A ladybug cat toy needs a rigid back that carries a bonded red skin, 0.7 mm thick, and shows a dark head, six spots and a spine line flush with it. It closes an ABS chassis at a flat joint; with x from the nose and z up from that joint, it must clear or hold a 6 mm motor can with its axis on the joint at x 8 to 16, a weight sweeping 2.75 mm radius round that axis at x 4.4 to 6.4, a slide switch, 8.5 mm across by 3.7, that has its back flush with the joint at x 19.85, pins up to z 3.2 and a finger pushing it from below, an 11.6 mm cell at x 30.5, top at z 1.9, a spring contact rising to z 2.8 at x 23.9, y 1.5 and to z 3.75 at x 22.9, y 3.6, a second contact's tab up to z 2.5 from x 19.2 to 22.9, y -2.5, and a 3 mm boss, 1.6 mm high, at x 38, with a screw's point standing out of it to z 2. Two 1.35 mm holes at x 37.3, y ±2.5 locate it. In a fall the cell may strike upward with 30 N; yearly need 300,000.

I mould the shell in smoky ABS, which cements to the chassis and gives the dark markings their colour without paint. The wall is 1 mm; near the joint about 2 mm remains in the corners of the nose and round the tail. Spots and spine line are pads that stand up through the thickness of the skin, with 2 degrees of draft, so the second mould can shut off on them.

Inside, three 1 mm cross ribs at x 7, 11.5 and 16.25 close round the motor. A rib 0.25 mm above the cell stops it in a fall before it crushes the contact's leaf, and a short one the same distance above the contact keeps that in its slot.

Pockets in the flanks, open downward, let the soft material flow in behind the skin's edge. Round the cell and tail I hollow the shell to avoid thick sections. Two pegs, 1.2 by 1.8 mm, locate it, and a recess clears the boss by 0.15 mm.

The part in CadQuery (millimetres):

```python
"""Shell."""

import math
import cadquery as cq

DRAFT = 1
WINGS = (((8, 6.4), (12, 7.5), (16, 8.1), (21, 8.5), (26, 8.6), (31, 8.35), (35, 7.7), (38, 6.5), (40, 4.7), (41, 2.6), (41.3, 0)), 7, 2.2)
HEAD = (((0.8, 0), (1.3, 2.6), (2.6, 4.7), (4.6, 6), (7, 6.45), (9, 6.35), (11, 6.1)), 5.6, 2.5)
SKIN = 0.7
SHELL_WALL = 1
SPOTS = ((15, 5, 1.9, 1.7), (22.6, 5.5, 1.2, 1.15), (32, 4.8, 3.45, 2.35))  # x, y, half length, half width
SPINE = ((9, 0.7), (16, 0.85), (24, 0.8), (31, 0.8), (34, 1), (37, 1.8), (39.6, 2.7))  # x, half width
SPINE_END = 40.1
ROUND_X, ROUND_D, ROUND_BLEND = 22.6, 4.6, 1.2
NECK_X, NECK_R = 10.6, 13  # the wings' front edge
PAD_DRAFT, PAD_LEVEL = 2, 5  # the pads have their sizes at this height
MOTOR_D = 6
MOTOR_BED = 0.03  # a side, between can and cradle, for the drop of glue that beds it
SWITCH_X, SWITCH_PLAY = 19.85, 0.15
SWITCH_L, SWITCH_W, SWITCH_H = 8.5, 3.7, 3.5
CELL_X = 30.5
CELL_H = 5.4
WALL = 1
PLAY = 0.1
DEPTH = SWITCH_H  # from the seam down to the inside of floor and lid
NOSE_X, NOSE_R = 1.5, 3  # the weight clears the shell's side walls by 0.65
BOX_Y = 4.3  # outside of the motor box
WAIST_Y = SWITCH_L / 2 + SWITCH_PLAY + WALL
BULKHEAD_X = SWITCH_X + SWITCH_W / 2 + SWITCH_PLAY  # front of the wall between switch and contacts
BAY_X, BAY_D = CELL_X - PLAY, 11.9  # takes an IEC LR44
TAIL_X, TAIL_R = 35.2, 5.15
SCREW_X = 38
PEGS = ((37.3, 2.5), (37.3, -2.5))
PEG_D, PEG_L, PEG_PLAY = 1.2, 1.8, 0.15
LEAD_IN = 0.15
INSIDE_R = 0.25
FRONT_RIB, CLAMP_RIB, REAR_RIB = (7, 1), (11.5, 1), (16.25, 1)
NOSE_NOTCH, LEAD_NOTCH = 2.5, 3.8
CHANNELS = ((5, 8.3), (9.7, 26.5))  # x from and to: the skin fills the shell's flanks here
SEAM_LAND = 0.6  # round cell and tail the shell is hollowed until this much of it lies on the chassis
SHELL_WAIST_X = BULKHEAD_X - 0.6  # the shell widens ahead of the contacts, so that their posts can flex
STOP_X, STOP_END, STOP_W, STOP_GAP = 26.5, 34, 1, 0.25  # rib that keeps the cell from crushing the leaf
BOSS_D, BOSS_H, BOSS_TAPER, BOSS_EDGE = 3, 1.6, 3, 0.3
MINUS_T = 0.2
BEND_RATIO = 4
CONTACT_X = BULKHEAD_X + WALL
FLAG_W, FLAG_H, LEAF_W, TAB_W = 3.4, 1, 1.3, 1.3
TAB_Y = (FLAG_W - TAB_W) / 2  # from a contact's middle
MINUS_Y = 2.55
MINUS_LEAF = 8
MINUS_DROOP = 5
CELL_TOP = CELL_H - DEPTH
MINUS_R = (BEND_RATIO + 0.5) * MINUS_T  # of the bends' middle line


def sin(angle):
    return math.sin(math.radians(angle))


def cos(angle):
    return math.cos(math.radians(angle))


def tan(angle):
    return math.tan(math.radians(angle))


MINUS_POST = CELL_TOP - FLAG_H + MINUS_T / 2 + MINUS_LEAF * sin(MINUS_DROOP) + MINUS_R * (1 - 2 * cos(MINUS_DROOP))
MINUS_TOP = FLAG_H + MINUS_POST + MINUS_R + MINUS_T / 2
TALL = WINGS[1] + 1  # reaches through the back
ROOM_H = WINGS[1] - SKIN - SHELL_WALL + PLAY  # reaches just past the inside of the back


def flank(form, inset):
    """One side of the back's or the head's outline, drawn in by inset."""
    rows = [cq.Vector(x, y, 0) for x, y in form[0]]
    first = cq.Vector(0, 1, 0) if form[0][0][1] == 0 else (rows[1] - rows[0]).normalized()
    last = cq.Vector(0, -1, 0) if form[0][-1][1] == 0 else (rows[-1] - rows[-2]).normalized()
    line = cq.Edge.makeSpline(rows, [first, last], scale=False)
    points = [line.positionAt(k / 20) + line.tangentAt(k / 20).cross(cq.Vector(0, 0, inset)) for k in range(21)]
    return cq.Edge.makeSpline(points, [line.tangentAt(0), line.tangentAt(1)], scale=False)


def dome(form, inset):
    """The back or the head above the seam, inset under its outer surface: a loft through arches."""
    rows, high, full = form
    side, rise = flank(form, inset), (high - inset) / (max(y for _, y in rows) - inset)
    arch = []
    for a in range(0, 181, 15):
        size = (abs(cos(a)) ** full + abs(sin(a)) ** full) ** (1 / full)
        arch.append((cos(a) / size, sin(a) / size))
    first, last = (0.25 / side.Length() * (end[1] == 0) for end in (rows[0], rows[-1]))
    arches = []
    for k in range(19):
        at = side.positionAt(first + (1 - first - last) * k / 18)
        arches.append(
            cq.Workplane("YZ", origin=(at.x, 0, 0))
            .spline([(at.y * x, at.y * rise * y) for x, y in arch], tangents=[(-sin(DRAFT), 1), (-sin(DRAFT), -1)], scale=False)
            .close()
            .val()
        )
    return cq.Workplane(obj=cq.Solid.makeLoft(arches))


def spine_plan(z, grow):
    """Outline of the spine line and its round at height z, widened by grow."""
    center = cq.Vector(ROUND_X, 0, z)
    round_r, blend_r = ROUND_D / 2 + grow, ROUND_BLEND - grow
    points = [cq.Vector(x, y + grow, z) for x, y in SPINE]
    steps = [0.0]
    for a, b in zip(points, points[1:]):
        steps.append(steps[-1] + (b - a).Length)
    line = cq.Edge.makeSpline(points, parameters=steps)

    # the blends touch both the line and the round
    feet, blends = [], []
    for far in (steps[0], steps[-1]):
        near = ROUND_X - SPINE[0][0]
        for _ in range(50):
            foot = (near + far) / 2
            normal = cq.Vector(0, 0, 1).cross(line.tangentAt(foot, mode="parameter"))
            blend = line.positionAt(foot, mode="parameter") + normal * blend_r
            if (blend - center).Length < round_r + blend_r:
                near = foot
            else:
                far = foot
        feet.append(foot)
        blends.append(blend)
    front, back = line.trim(steps[0], feet[0]), line.trim(feet[1], steps[-1])

    arcs, tops = [], []
    for start, blend in zip((front.endPoint(), back.startPoint()), blends):
        top = center + (blend - center) * (round_r / (round_r + blend_r))
        middle = blend + ((start + top) * 0.5 - blend).normalized() * blend_r
        arcs.append(cq.Edge.makeThreePointArc(start, middle, top))
        tops.append(top)
    crown = cq.Edge.makeThreePointArc(tops[0], center + cq.Vector(0, round_r, 0), tops[1])

    left = [front, arcs[0], crown, arcs[1], back]
    right = [edge.mirror("XZ") for edge in reversed(left)]
    start, end = front.startPoint(), back.endPoint()
    tail = cq.Edge.makeThreePointArc(end, cq.Vector(SPINE_END + grow, 0, z), cq.Vector(end.x, -end.y, z))
    head = cq.Edge.makeLine(cq.Vector(start.x, -start.y, z), start)
    return cq.Wire.assembleEdges(left + [tail] + right + [head])


def rounded(x0, x1, y, r0, r1):
    """Outline of a rectangle of half width y, with corner radius r0 at x0 and r1 at x1."""
    return [
        (x1 - r1, r1 - y, r1, -90, 0),
        (x1 - r1, y - r1, r1, 0, 90),
        (x0 + r0, y - r0, r0, 90, 180),
        (x0 + r0, r0 - y, r0, 180, 270),
    ]


def drafted(outline, inset=0, slope=DRAFT):
    """The outline, drawn in by inset and raised from the seam, narrowing away from it.

    An outline is a row of arcs, joined by lines: centre x, y, radius (negative in
    an inward corner) and the directions in which the wall faces at both ends.
    """
    sections = []
    for z in (0, ROOM_H):
        shrink = inset + z * tan(slope)
        section, end = cq.Workplane(origin=(0, 0, z)), None
        for x, y, r, first, last in outline:
            start, middle, stop = [
                (x + (r - shrink) * cos(a), y + (r - shrink) * sin(a)) for a in (first, (first + last) / 2, last)
            ]
            if end is None:
                section = section.moveTo(*start)
            elif math.dist(end, start) > 1e-6:
                section = section.lineTo(*start)
            section = section.threePointArc(middle, stop)
            end = stop
        sections.append(section.close().val())
    return cq.Workplane(obj=cq.Solid.makeLoft(sections, True))


# All that lies ahead of the wings
head_window = (
    cq.Workplane(obj=cq.Solid.makeCone(NECK_R + (PAD_LEVEL + 1) * tan(PAD_DRAFT), NECK_R - (TALL - PAD_LEVEL) * tan(PAD_DRAFT), TALL + 1))
    .rotate((0, 0, 0), (0, 0, 1), 180)
    .translate((NECK_X - NECK_R, 0, -1))
)

# Six spots and the spine line, as drafted prisms
levels = [(z, (PAD_LEVEL - z) * tan(PAD_DRAFT)) for z in (-1, TALL)]
markings = cq.Workplane(obj=cq.Solid.makeLoft([spine_plan(z, grow) for z, grow in levels]))
for x, y, long, wide in SPOTS:
    for side in (1, -1):
        spot = [cq.Workplane(origin=(x, side * y, z)).ellipse(long + grow, wide + grow).val() for z, grow in levels]
        markings = markings.union(cq.Workplane(obj=cq.Solid.makeLoft(spot)))

# The shell's outside: the head, and the back as it lies under the skin
shell_blank = dome(HEAD, 0).intersect(head_window).union(dome(WINGS, SKIN))

# All that lies one wall inside the shell
shell_room = (
    dome(HEAD, SHELL_WALL)
    .intersect(cq.Workplane("YZ", origin=(NECK_X - SHELL_WALL, 0, 0)).rect(4 * TALL, 4 * TALL).extrude(-2 * TALL))
    .union(dome(WINGS, SKIN + SHELL_WALL))
)

# Cell bay and tail at the seam
bay_r = BAY_D / 2 + WALL
lean = math.degrees(math.asin((bay_r - TAIL_R) / (TAIL_X - BAY_X)))
bay_plan = [(TAIL_X, 0, TAIL_R, lean - 90, 90 - lean), (BAY_X, 0, bay_r, 90 - lean, 270 + lean)]

# The pockets between the shell's lengthwise walls and its flanks
channels = None
for x0, x1 in CHANNELS:
    pocket = cq.Workplane(origin=((x0 + x1) / 2, 0, 0)).rect(x1 - x0, 2 * BAY_D).extrude(TALL, taper=DRAFT)
    channels = pocket if channels is None else channels.union(pocket)
channels = (
    channels.cut(drafted(rounded(NOSE_X, BAY_X, BOX_Y, NOSE_R, NOSE_R), -PLAY, -DRAFT))
    .cut(drafted(rounded(SHELL_WAIST_X, BAY_X, WAIST_Y, WALL, WALL), -PLAY, -DRAFT))
    .cut(drafted(bay_plan, SEAM_LAND - SHELL_WALL, -DRAFT))
    .intersect(shell_room)
)

# The shell's inside, between its walls and ribs
inset = SHELL_WALL - PLAY
box_y, waist_x, waist_y = BOX_Y - inset, SHELL_WAIST_X + inset, WAIST_Y - inset
land_r = bay_r - SEAM_LAND
turn = 180 - math.degrees(math.asin((waist_y + INSIDE_R) / (land_r + INSIDE_R)))
half = [  # from the cell bay forward to the rear rib
    (BAY_X, 0, land_r, 90 - lean, turn),
    (BAY_X + (land_r + INSIDE_R) * cos(turn), waist_y + INSIDE_R, -INSIDE_R, turn, 90),
    (waist_x + PLAY, waist_y - PLAY, PLAY, 90, 180),
    (waist_x - INSIDE_R, box_y + INSIDE_R, -INSIDE_R, 180, 90),
    (sum(REAR_RIB) + INSIDE_R, box_y - INSIDE_R, INSIDE_R, 90, 180),
]
rear_plan = [(TAIL_X, 0, TAIL_R - SEAM_LAND, lean - 90, 90 - lean)] + half
rear_plan += [(x, -y, r, -last, -first) for x, y, r, first, last in reversed(half)]
shell_hollow = (
    drafted(rear_plan)
    .union(drafted(rounded(NOSE_X + inset, FRONT_RIB[0], box_y, NOSE_R - inset, INSIDE_R)))
    .union(drafted(rounded(sum(FRONT_RIB), CLAMP_RIB[0], box_y, INSIDE_R, INSIDE_R)))
    .union(drafted(rounded(sum(CLAMP_RIB), REAR_RIB[0], box_y, INSIDE_R, INSIDE_R)))
)
for x, y in PEGS:  # each peg hangs from the back on a post
    shell_hollow = shell_hollow.cut(
        cq.Workplane(obj=cq.Solid.makeCone(PEG_D / 2, PEG_D / 2 + TALL * tan(DRAFT), TALL, cq.Vector(x, y, 0)))
    )
ribs = (  # x, y, length, width, underside
    (STOP_X, 0, STOP_END - STOP_X, STOP_W, CELL_TOP + STOP_GAP),  # the cell's stop
    (CONTACT_X + MINUS_R / 2, MINUS_Y - TAB_Y, STOP_W, LEAF_W, MINUS_TOP + STOP_GAP),  # keeps the negative contact in its slot
)
for x, y, long, wide, z in ribs:
    rib = drafted(rounded(x, x + long, wide / 2, INSIDE_R, INSIDE_R), slope=-DRAFT)
    shell_hollow = shell_hollow.cut(rib.translate((0, y, z)))
shell_hollow = shell_hollow.intersect(shell_room)

# The can's seat, with a notch for the nose in the front rib and one for the leads in the rear rib
motor_seat = (
    (FRONT_RIB[0] - 2 * PLAY, CLAMP_RIB[0], NOSE_NOTCH),
    (sum(FRONT_RIB), REAR_RIB[0], MOTOR_D + 2 * MOTOR_BED),
    (CLAMP_RIB[0], sum(REAR_RIB) + 2 * PLAY, LEAD_NOTCH),
)
for x0, x1, d in motor_seat:
    shell_hollow = shell_hollow.union(
        cq.Workplane("YZ", origin=(x0, 0, 0))
        .moveTo(d / 2, 0)
        .threePointArc((0, d / 2), (-d / 2, 0))
        .close()
        .extrude(x1 - x0)
    )

# The chassis's boss, which stands up into the shell, grown by play
boss_r = BOSS_D / 2 + PEG_PLAY
screw_boss = (
    cq.Workplane(obj=cq.Solid.makeCone(boss_r, boss_r - BOSS_H * tan(BOSS_TAPER), BOSS_H + PEG_PLAY, cq.Vector(SCREW_X, 0, 0)))
    .edges(">Z")
    .chamfer(BOSS_EDGE)
)

# the walls' edges back the switch against a finger
switch_back = cq.Workplane(origin=(SWITCH_X, 0, 0)).box(SWITCH_W, SWITCH_L + WALL / 2, SWITCH_PLAY, centered=(True, True, False))
shell_hollow = shell_hollow.union(screw_boss).union(switch_back).cut(channels)

# The shell with the pads that show as spots and spine line
shell_outside = dome(WINGS, 0).intersect(markings).cut(head_window).union(shell_blank)

pegs = cq.Workplane().pushPoints(PEGS).circle(PEG_D / 2).extrude(-PEG_L).edges("<Z").chamfer(LEAD_IN)

result = shell_outside.cut(shell_hollow).cut(channels).union(pegs)
```
